Two steel channels stand back to back with a busway's copper bars clamped between them. This part ties their flanges together, once above and once below. Sizes run from the centre line, mid-length and the flanges' face.
- Flanges: 1770 long, out to 52.5 each side. M8 bolts at ±32.5 across and ±65, 265, 465, 665 and 865 along; heads 8.5 high on 17 mm flanges.
- The stack's thickness varies, so each bolt row may stand 0.45 in or out.
- Joint covers lie 18.5 above the flanges, on M6 bolts at ±60 across and ±825 and ±865 along.
- Hangers, one every 2 m, must find a hold anywhere along it. A section weighs up to 95 kg.
- A short circuit pulls 4.6 kN across each M8 bolt. The bolts are serrated under head and nut; tightened to 42 N m, they still clamp with 19 kN once settled.
- Room: 160 wide, 28.5 above the flanges.
- Indoors at up to 40 °C; IP54 once jointed.
- We need 12,000 a year.

One hat section does the three jobs: its floor ties the channels, its trough hides the bolt heads, and its lips carry the joint covers and hangers. Because the section is constant, it is roll-formed from 2.5 mm galvanised DX51D.

- **Floor:** twenty slots, 12 across by 10 along, let the M8 bolts stand wherever the stack puts the channels. The bolts' 17 mm flanges still cover them. Between slots the pull is 4600 / (190 × 2.5) = 10 MPa, so the sheet is lightly loaded as a tie. But the slots run with the pull, so the bolts' grip must hold it: at a friction of 0.3 the faces carry 0.3 × 19 = 5.7 kN against 4.6, and the serrations add to that. Cover and flanges are therefore phosphated and kept free of paint where they meet.
- **Trough:** 16 deep, so the 8.5 mm heads stay 7.5 below the lips and a joint cover can lie flat across them. Left open, the trough would lead water under that cover into the joint, so a separate 2.5 mm wall, not in the model below, is welded into each end, level with the lips.
- **Lips:** they reach 142 overall, inside the 160 allowed. Each edge is turned back 13, which stiffens the lip and leaves a groove 16 wide that a hanger can grip anywhere along the housing.
- **Lip holes:** 6.6 for M6, drilled after rolling, four near each end.

The model, in build123d:

```python
"""Cover. Hat section whose lips are turned back. The origin is the middle of the face that lies on the side plates."""

from build123d import *

WIDTH = 142
HOUSING_LENGTH = 1770
SHEET = 2.5
BEND_RADIUS = 2
TROUGH_WIDTH = 105  # outside; the side plates' flanges are flush with it
TROUGH_DEPTH = 16
LIP_RETURN = 13
BOLT_PITCH = 200
BOLT_MIDDLE_PITCH = 130
BOLTS_A_HALF_ROW = 5
BOLT_Y = 32.5
BOLT_SLOT = (12, 10)  # in the covers, across and along; the bolt's flange hides it
BOLT_XS = sorted(way * (BOLT_MIDDLE_PITCH / 2 + k * BOLT_PITCH) for way in (-1, 1) for k in range(BOLTS_A_HALF_ROW))
END_BOLT_X = BOLT_XS[-1]
LIP_HOLE = 6.6
LIP_HOLE_PITCH = 40
LIP_HOLE_Y = 60
LIP_HOLE_XS = sorted(way * (END_BOLT_X - k * LIP_HOLE_PITCH) for way in (-1, 1) for k in range(2))


def folded_section(corners, radius=BEND_RADIUS, sheet=SHEET):
    """The section of a folded sheet whose middle line runs through the corners."""
    with BuildSketch() as section:
        with BuildLine():
            FilletPolyline(*corners, radius=radius + sheet / 2)
        trace(line_width=sheet)
    return section.sketch


wall, edge = (TROUGH_WIDTH - SHEET) / 2, (WIDTH - SHEET) / 2
floor, lip, tip = SHEET / 2, TROUGH_DEPTH + SHEET / 2, TROUGH_DEPTH + SHEET - LIP_RETURN
half = [(wall, floor), (wall, lip), (edge, lip), (edge, tip)]
section = folded_section([(-y, z) for y, z in reversed(half)] + half)
with BuildPart() as cover:
    extrude(Plane.YZ * section, amount=HOUSING_LENGTH / 2, both=True)
    with BuildSketch():
        with Locations([(x, y) for x in BOLT_XS for y in (-BOLT_Y, BOLT_Y)]):
            SlotOverall(*BOLT_SLOT, rotation=90)
    extrude(amount=SHEET, mode=Mode.SUBTRACT)
    with Locations([(x, y) for x in LIP_HOLE_XS for y in (-LIP_HOLE_Y, LIP_HOLE_Y)]):
        Hole(LIP_HOLE / 2)

result = cover.part
```
